- Carries a solenoid's magnetic flux round the outside of the winding, from one end washer to the other.
- Datum: the end nearest the valve body.
- Two steel washers, 58.3 across and 5 thick, lie at 0 to 5 and 61 to 66. They must be centred and touch the shell all round.
- Between them is a bobbin 55.8 across, with a winding of 53.6.
- Thermoset resin is moulded round the shell and must also fill the space round the winding. The outside of the moulding is 66 mm across at its narrowest and needs a wall of at least 1.5.
- The armature that the flux passes through is 22.7 mm in diameter.
- 40,000 a year.

The shell should never be the bottleneck for the flux. The armature has at most 405 mm² of iron. A tube of 62 outside and 56.4 inside has 521, and mild steel S235 is cheap and magnetic enough. It also leaves 2 mm of resin at the narrowest place.

Each shell is parted from tube to 66 mm. A seat of 58.5, 5 deep, is bored in each end. It centres the washer with 0.1 mm of play all round and gives it a step to rest on.

Resin gets in through four 10 mm holes, a quarter turn apart, two at 22 and two at 44 from the datum. Staggered like this, only two holes fall in one cross-section, which still has about 465 mm² of steel.

The model, in CadQuery:

```python
"""Yoke shell."""

import cadquery as cq

YOKE_D = 62
YOKE_BORE = 56.4
FLUX_D = 58.3
FLUX_T = 5
BOBBIN_L = 56
YOKE_L = BOBBIN_L + 2 * FLUX_T
FLUX_SEAT_D = FLUX_D + 0.2
INLET_D, INLETS = 10, [(45, 22), (135, 44), (225, 22), (315, 44)]  # the resin's ways through the yoke: angle, z


def turned(*steps):
    """A round solid about z, through its (diameter, z) corners."""
    return (
        cq.Workplane("XZ")
        .polyline([(d / 2, z) for d, z in steps])
        .close()
        .revolve(360, (0, 0, 0), (0, 1, 0))
    )


def inlet(angle, z):
    return (
        cq.Workplane("YZ", origin=(YOKE_BORE / 2 - 0.6, 0, z))
        .circle(INLET_D / 2)
        .extrude((YOKE_D - YOKE_BORE) / 2 + 1)
        .rotate((0, 0, 0), (0, 0, 1), angle)
    )


far = YOKE_L - FLUX_T
# a seat at each end centres a flux washer
shell = turned((FLUX_SEAT_D, 0), (YOKE_D, 0), (YOKE_D, YOKE_L), (FLUX_SEAT_D, YOKE_L), (FLUX_SEAT_D, far), (YOKE_BORE, far),
               (YOKE_BORE, FLUX_T), (FLUX_SEAT_D, FLUX_T))
for angle, z in INLETS:
    shell = shell.cut(inlet(angle, z))

result = shell
```
